- The larger gear of a stepped planet in a wheel hub; three planets share the load.
- Lengths count from the shoulder of the planet's pinion, along its shank.
- Pinion shank: 18 mm diameter, 8 long, with a 3 mm key under one pinion tooth.
- Sun: 24 teeth, module 1.25, 20 degrees, 60 mm away, with teeth from 1.5 to 9 mm. The planet must turn at a third of its speed.
- Around the sun's axis, a housing of radius 109 encloses the gears. A cover's rim, of inside radius 104.5, comes as far as the shoulder's plane.
- A pin head of 22 mm diameter starts at 8.2 mm.
- Load: 5.8 N m at 361 rpm, in grease.
- All planets must be interchangeable, and light.
- Yearly need: 300.

A third of the sun's speed takes 72 teeth. The tips then reach 60 + 46.25 = 106.25 mm from the sun's axis. That clears the housing by 2.75 mm but would run into the cover's rim, so the teeth must stay back from the shoulder. I put them from 3 to 8 mm, and let a 28 mm hub fill the rest of the shank.

Five millimetres of face is ample: the tooth force is 5.8 / 0.045 = 129 N. 16MnCr5 is hobbed, case hardened, and ground in the bore, which is a press fit on the shank.

The keyway lies under a tooth, as the pinion's key does. Every planet therefore has the same timing between its two gears, and any three go together.

Six windows of 24 mm take about 107 g out of each wheel. They leave 3.4 mm of rim under the tooth roots and 4 mm between neighbours.

The model, in build123d:

```python
"""Planet wheel. The pinion's shoulder lies at z = 19, and the brief's lengths count from there toward -z."""

import math
from build123d import *

LEAD = 0.5  # lead-in chamfer
ROOT = 0.5  # inside corners of hardened pieces
MODULE = 1.25
PRESSURE_ANGLE = 20
BACKLASH = 0.08
WHEEL_TEETH = 72
PLANET_WHEEL_Z = (11, 19)
PLANET_FACE = 5
PLANET_HUB_D = 28
PLANET_WINDOWS = (6, 24, 56)  # count, diameter, circle
PINION_SHANK_D = 18
PINION_KEY = (3, 6, 1.8, 1.4)
HIGH = (Align.CENTER, Align.CENTER, Align.MAX)


def polar(radius, angle):
    return radius * math.cos(math.radians(angle)), radius * math.sin(math.radians(angle))


def ring_of(count, circle, start=0):
    return [polar(circle / 2, start + 360 * k / count) for k in range(count)]


def flank(teeth, radius, thinner):
    """Half the angle of an involute tooth at that radius, in degrees."""
    pressure = math.radians(PRESSURE_ANGLE)
    base = MODULE * teeth / 2 * math.cos(pressure)
    here = math.acos(min(base / radius, 1))
    return math.degrees((math.pi / 2 - thinner / MODULE) / teeth + math.tan(pressure) - pressure - math.tan(here) + here)


def tooth_radii(teeth, inside=False):
    """Root and tip of a gear's outline; for a ring, of the hole in it."""
    pitch = MODULE * teeth / 2
    return (pitch - 0.9 * MODULE, pitch + 1.25 * MODULE) if inside else (pitch - 1.25 * MODULE, pitch + MODULE)


def toothed(teeth, z, inside=False):
    """Outline of a spur gear with a tooth on +x."""
    root, tip = tooth_radii(teeth, inside)
    thinner = -BACKLASH if inside else BACKLASH
    foot = max(root, MODULE * teeth / 2 * math.cos(math.radians(PRESSURE_ANGLE)))
    step, edges = 360 / teeth, []
    for k in range(teeth):
        at = lambda radius, side, turn=0: Vector(*polar(radius, (k + turn) * step + side * flank(teeth, radius, thinner)), z)
        middle = 0.6 * foot + 0.4 * tip
        rise = [Edge.make_line(at(root, -1), at(foot, -1))] if foot > root else []
        fall = [Edge.make_line(at(foot, 1), at(root, 1))] if foot > root else []
        edges += [*rise, Edge.make_three_point_arc(at(foot, -1), at(middle, -1), at(tip, -1)), Edge.make_three_point_arc(at(tip, -1), at(tip, 0), at(tip, 1)),
                  Edge.make_three_point_arc(at(tip, 1), at(middle, 1), at(foot, 1)), *fall, Edge.make_three_point_arc(at(root, 1), at(root, 0, 0.5), at(root, -1, 1))]
    return Face(Wire(edges))


def discs(places, diameter, plane=Plane.XY):
    """A pattern of round holes."""
    with BuildSketch(plane, mode=Mode.PRIVATE) as shape:
        with Locations(*places):
            Circle(diameter / 2)
    return shape.sketch


def level(z):
    return Plane.XY.offset(z)


PLANET_HOLES = ring_of(PLANET_WINDOWS[0], PLANET_WINDOWS[2], 30)

reach, face = PINION_SHANK_D / 2 + PINION_KEY[3], PLANET_WHEEL_Z[0] + PLANET_FACE
with BuildPart() as wheel:
    extrude(toothed(WHEEL_TEETH, PLANET_WHEEL_Z[0]), PLANET_FACE, dir=(0, 0, 1))
    extrude(discs([(0, 0)], PLANET_HUB_D, level(face)), PLANET_WHEEL_Z[1] - face)
    fillet(wheel.edges(Select.LAST).filter_by_position(Axis.Z, face, face).filter_by(lambda edge: edge.length > 50), ROOT)
    with BuildSketch():
        Circle(PINION_SHANK_D / 2)
        with Locations((reach / 2, 0)):  # keyway and keyseat each lie under a tooth, so all planets are timed alike
            Rectangle(reach, PINION_KEY[0])
        with Locations(*PLANET_HOLES):
            Circle(PLANET_WINDOWS[1] / 2)
    extrude(amount=PLANET_WHEEL_Z[1], mode=Mode.SUBTRACT)
    with Locations((0, 0, PLANET_WHEEL_Z[1])):
        Cone(PINION_SHANK_D / 2, PINION_SHANK_D / 2 + LEAD, LEAD, align=HIGH, mode=Mode.SUBTRACT)

result = wheel.part
```
